In a toy's battery bay one contact on the rear wall joins two AA cells: the minus end of the lower right cell and the plus end of the upper one. It carries 0.35 A, and 0.85 A at a stall. Design it for 200,000 a year.

On the wall, measure x to the left from the bay's middle, y up from the lower cells' axes, and z forward into the bay. The upper cell's pip is at (0, 12.7). A coil spring, 4.3 mm inside, is soldered on at (-9.9, 0) for the lower cell. Another contact begins at x 4.2 and must not be touched.

The plate is pushed up from below into wall slots 0.45 mm wide, which hold its edges at x -13.25 and ±3.15. The bay's ceiling is at y 7.4 over the lower cell, 1.5 mm thick, with a slot 2.8 mm wide at x -11.35. Over the upper cell it is at y 20.1. Changing cells must not pull the contact out.

The contact is a flat plate with one bend, so it is stamped from 0.3 mm steel strip and nickel-plated against corrosion. The strip slides in the 0.45 mm slots.

Its outline is an L. A foot 7.6 mm high runs from x -13.25 to 3.15 behind the lower cell, and a column 6.3 mm wide rises to y 20.1 behind the upper one. The column's edge stays 1.05 mm from the next contact.

Two pressed dimples, 4 mm across and 0.75 mm high, do different work. The one at (0, 12.7) stands out to meet the pip. The one at (-9.9, 0) enters the coil spring and centres it for soldering.

At its outer end the foot rises to the ceiling. There a tag 2.6 mm wide passes through the slot and is bent over square on top. The plate then cannot drop when cells are pulled out, and no screw is needed. The tag bends on an inside radius of one strip thickness. Corners are rounded by 0.15 mm.

The part in OpenSCAD (millimetres):

```openscad
// Rear bridge. Left and right are meant here as one sees them when facing the wall from inside the bay: left is toward -x.

$fn = 96;
eps = 0.01;

WALL = 1.5;  // shells, face and door
GAP = 0.1;  // between mouldings that stand still
CELL_Y = 7.35;  // two cells lie abreast, the third above them
CELL_Z = 20.1;
CELL_TOP_Z = CELL_Z + CELL_Y * sqrt(3);
CELL_ROOM = 7.4;
ROOF_Z = CELL_TOP_Z + CELL_ROOM;

// contacts
STRIP_T = 0.3;
DIMPLE_D = 4;
DIMPLE_H = 0.75;
CORNER_R = 0.15;

// a contact's edges from the cells' axes: inward, outward, up and down
PLATE_IN = 3.15;
PLATE_OUT = 5.9;
PLATE_HALF = 3.8;

// its tag, which passes through the bay's roof and is bent over on it
TAG_Y = 4;
TAG_W = 2.6;
TAG_L = 5.5;
TAG_BEND = CELL_ROOM + WALL + GAP - STRIP_T;  // where that bend begins
TAG_ARC = PI / 2 * 1.5 * STRIP_T;  // its length

SPRING_Y = 9.9;  // the two lower springs are set outward, so that the upper cell passes them

// From right to left over a tag.
function tag(x) = [
    [x + TAG_W / 2, CELL_ROOM],
    [x + TAG_W / 2, CELL_ROOM + TAG_L],
    [x - TAG_W / 2, CELL_ROOM + TAG_L],
    [x - TAG_W / 2, CELL_ROOM]
];

// The left end of a bridge, from its upper edge over the tag to its lower edge.
function bridge_end() =
    let (half = CELL_Y + PLATE_OUT, inner = CELL_Y + TAG_Y - TAG_W)
    concat(
        [[-inner, PLATE_HALF], [-inner, CELL_ROOM]],
        tag(-CELL_Y - TAG_Y),
        [[-half, CELL_ROOM], [-half, -PLATE_HALF]]
    );

function rear_bridge_outline() =
    let (top = ROOF_Z - CELL_Z)
    concat(
        bridge_end(),
        [[PLATE_IN, -PLATE_HALF], [PLATE_IN, top], [-PLATE_IN, top], [-PLATE_IN, PLATE_HALF]]
    );

DIMPLES = [[-SPRING_Y, 0], [0, CELL_TOP_Z - CELL_Z]];

// The flat strip, with inner and outer corners rounded.
module blank() {
    offset(r = CORNER_R)
        offset(r = -2 * CORNER_R)
            offset(delta = CORNER_R)
                polygon(rear_bridge_outline());
}

module dimples(z) {
    r = DIMPLE_D / 2;
    for (at = DIMPLES)
        translate([at[0], at[1], z - eps])
            cylinder(r1 = r + eps, r2 = r - DIMPLE_H, h = DIMPLE_H + eps);
}

// The part of the blank around the tag at x, from y outward.
module zone(x, y) {
    translate([x - TAG_W / 2 - 0.5, y])
        square([TAG_W + 1, TAG_L]);
}

// A quarter turn upward, which reaches a little into the strip at both ends.
module bend(x) {
    inner = STRIP_T;
    outer = 2 * STRIP_T;
    step = 90 / 24;
    translate([x - TAG_W / 2, TAG_BEND, 0])
        rotate([90, 0, 90])
            linear_extrude(TAG_W)
                polygon(concat(
                    [[-eps, 0]],
                    [for (i = [0:24]) [outer * sin(i * step), outer - outer * cos(i * step)]],
                    [[outer, outer + eps], [inner, outer + eps]],
                    [for (i = [24:-1:0]) [inner * sin(i * step), outer - inner * cos(i * step)]],
                    [[-eps, STRIP_T]]
                ));
}

module tip(x) {
    translate([0, TAG_BEND + 2 * STRIP_T, 2 * STRIP_T])
        rotate([90, 0, 0])
            translate([0, -TAG_BEND - TAG_ARC, 0])
                linear_extrude(STRIP_T)
                    intersection() {
                        blank();
                        zone(x, TAG_BEND + TAG_ARC);
                    }
}

// The contact as it is set in the bay, with the tag at x bent square.
module bent_over(x) {
    difference() {
        union() {
            linear_extrude(STRIP_T)
                difference() {
                    blank();
                    zone(x, TAG_BEND);
                }
            dimples(STRIP_T);
        }
        dimples(0);
    }
    bend(x);
    tip(x);
}

bent_over(-CELL_Y - TAG_Y);
```
